A gearbox turns a conveyor tube through a rubber cushion. This hub sits on the gearbox shaft, inside the cushion, and pushes it round with up to 2.8 N m, in both directions and with a jolt at each start.

Zero is the shaft's shoulder. From there the shaft is a hexagon, 9.4 mm across flats and 10.7 mm over its corners, 30 mm long. The cushion runs from 0 to 15 mm. Outside it has eight lobes, 38.5 mm over the crowns and 26.2 mm in the valleys at zero, both 0.8 mm less at 15 mm; inside it will be moulded to suit your hub, and needs at least 1.5 mm of rubber everywhere. From 16 to 25 mm the hub must pass a hole in the driven part that tapers from 23 to 22 mm. Another shaft begins at 39 mm.

Rubber and hub get warm, near 100 °C. The hub slides on by hand. Plan for 50,000 a year.

The hub grips the rubber by shape, since friction on warm rubber is unreliable. It has eight splines, one under each lobe, 28 mm over the tips, 22 mm at the root and 3 mm wide. That leaves 2.1 mm of rubber in the valleys at zero and 1.7 mm at the other end. Each spline pushes with 2.8 / (8 × 0.0125) = 28 N over 42 mm², about 0.7 MPa. The splines are rounded so that they do not cut in, and at 14 mm long they end inside the cushion.

A hexagonal nose, 18 mm across flats and 20 mm over the corners, carries on to 30 mm and passes the driven part's hole with 1 mm to spare. The hub so uses the whole shaft hexagon. With 0.1 mm of play it can tilt 0.2°; on 14 mm it would be 0.4°.

Splines, nose and bore all run straight along the axis, so the part is pressed and sintered in steel, then blackened. The thinnest wall is 4.2 mm.

The model, in build123d:

```python
"""Drive hub."""

import math
from build123d import *

LOBES = 8
STAR_D, STAR_ROOT, STAR_W, STAR_L = 28, 22, 3, 14
NOSE_AF, NOSE_CORNERS, NOSE_L = 18, 20, 16
OUTPUT_AF = 9.5
OUTPUT_CORNERS = 10.8
CUT, KEEP = Mode.SUBTRACT, Mode.INTERSECT
FROM_AXIS = (Align.MIN, Align.CENTER)


def hexagon(flats, corners, start, end, mode=Mode.ADD):
    with BuildSketch(Plane.XY.offset(start)) as outline:
        RegularPolygon(flats / 2, 6, major_radius=False)
        Circle(corners / 2, mode=KEEP)
    extrude(outline.sketch, end - start, mode=mode)


def star(tip, root, width, tip_r, root_r):
    with BuildSketch() as outline:
        Circle(root / 2)
        with PolarLocations(0, LOBES):
            Rectangle(tip, width, align=FROM_AXIS)
        Circle(tip / 2, mode=KEEP)
        for d, r in ((tip, tip_r), (root, root_r)):
            fillet([v for v in outline.vertices() if abs(math.hypot(v.X, v.Y) - d / 2) < 0.01 and abs(v.Y) > 0.01], r)
    return outline.sketch


SPLINED = star(STAR_D, STAR_ROOT, STAR_W, 1, 0.8)

with BuildPart() as hub:
    extrude(SPLINED, STAR_L)
    hexagon(NOSE_AF, NOSE_CORNERS, STAR_L, STAR_L + NOSE_L)
    hexagon(OUTPUT_AF, OUTPUT_CORNERS, 0, STAR_L + NOSE_L, CUT)

result = hub.part
```
